To take up the backlash of a hand-turned M6 × 0.5 stainless spindle, a small plug presses it upward into the flanks of its bronze nut. The plug slides in a vertical Ø4.8 hole under the spindle, on a spring that gives 25 N when its upper end stands 7.5 mm below the spindle's axis and loses 9 N for each millimetre it extends. It must run without oil beside a clean wafer, leave the thread unmarked, and wear slowly enough to keep most of its force; one goes into each of 40 machines a year.

Acetal runs dry on stainless steel and is softer than the thread, so the plug wears and the spindle doesn't. It is turned from rod at Ø4.7, which leaves 0.1 mm of play in the hole, with a small chamfer at the spring's end.

A flat top would touch the spindle along one line and bed in quickly. So the top is a saddle of 3 mm radius, cut with a ball mill of the spindle's own size. It is 0.8 mm deep and about 4 mm wide, and wraps the spindle over some 85°, which spreads the 25 N along about nine crests of the thread.

From saddle to spring the plug measures 4.5 mm, which puts the spring at its working length. After 0.3 mm of wear the force has dropped by 2.8 N, or 11%. With 30° flanks, 25 N holds the spindle against about 25 / tan 30° = 43 N along its axis.

The model, in CadQuery:

```python
"""Drag plug. z = 0 in the bottom of its saddle, which wraps the spindle along x."""

import cadquery as cq

DRAG_D = 4.8
DRAG_L = 4.5
DRAG_SADDLE = 0.8

d = DRAG_D - 0.1
spindle = cq.Workplane("YZ", origin=(-d, 0, 3)).circle(6 / 2).extrude(2 * d)
plug = (
    cq.Workplane("XY", origin=(0, 0, -DRAG_L))
    .circle(d / 2)
    .extrude(DRAG_L + DRAG_SADDLE)
    .faces("<Z")
    .edges()
    .chamfer(0.2)
    .cut(spindle)
)

result = plug
```
